A sealed laser box sheds its heat through its aluminium front, 176 mm wide, 330 mm high and 10 mm thick. Inside, the laser's foot covers the wall from 17 to 73 mm above the lower edge and gives off 140 W in steady firing; it should stay within about 25 K of the outside air. Design the cooler for the outside. The lowest 12 mm of the wall are covered by a rubber collar. M4 threads in the wall lie 77 mm either side of its middle, at heights of 60 and 250 mm. A fan of 185 m³/h blows into a sheet shroud, 132 mm wide and 48 mm high inside, that stands on your part and shares its screws. Dusty field air, rain; 24 a year.

140 W at 25 K through moving air of roughly 15 W/m²K asks for about 0.37 m² of surface. Fifteen fins, 40 mm high and 280 mm long, would give 0.34 m², and their tips and the base between them would bring it to 0.37.

That would do if the whole sink were equally warm, but the heat enters over its lowest 58 mm. On the way up through wall, base and fins the temperature falls so far that only about 77% of that surface would count, and the laser's foot would settle about 33 K above the air, 8 K too warm. So the sink has 21 fins at a pitch of 6.2 mm. With their tips and the base between them they give 0.50 m², of which about 74% counts: 0.50 × 0.74 = 0.37 m², which holds about 25 K with nothing to spare. Their gaps of about 4 mm will want the dust blown out more often.

The length also lets the sink reach down to 15 mm, just above the collar, so that it backs the whole of the laser's foot. The fins taper from 2.4 to 1.6 mm and stand 6.2 mm apart. Across all 21 they measure 126 mm, which fits inside the shroud with about 3 mm at each side, and 8 mm stay free over their tips for the fan's air to spread.

A 6 mm base, 170 mm wide, leaves flat margins for the shroud's feet and four 4.5 mm holes. I saw it from finned 6063 extrusion and drill it. Black anodising protects it.

CAD program (CadQuery, mm):

```python
"""Heat sink. z points up from its middle, which lies 155 mm above the wall's lower edge; its back lies against the wall at y = 0."""

import cadquery as cq

CLEAR = {3: 3.4, 4: 4.5, 5: 5.5, 6: 6.6, 8: 9, 10: 11}
SINK = (170, 280, 46)
SINK_BASE = 6
SINK_FINS = 21  # the heat enters low down, so only about 74% of their surface counts
SINK_SCREWS = (77, 95)
SHROUD_GAP = 132


def sink_outline():
    pitch = (SHROUD_GAP - 8) / (SINK_FINS - 1)
    points = [(-SINK[0] / 2, SINK_BASE), (-SINK[0] / 2, 0), (SINK[0] / 2, 0), (SINK[0] / 2, SINK_BASE)]
    for k in range(SINK_FINS):
        x = ((SINK_FINS - 1) / 2 - k) * pitch
        points += [(x + 1.2, SINK_BASE), (x + 0.8, SINK[2]), (x - 0.8, SINK[2]), (x - 1.2, SINK_BASE)]
    return points


def make_heat_sink():
    return (
        cq.Workplane("XY")
        .polyline(sink_outline())
        .close()
        .extrude(SINK[1] / 2, both=True)
        .copyWorkplane(cq.Workplane("XZ"))
        .rarray(2 * SINK_SCREWS[0], 2 * SINK_SCREWS[1], 2, 2)
        .hole(CLEAR[4], SINK_BASE)
    )


result = make_heat_sink()
```
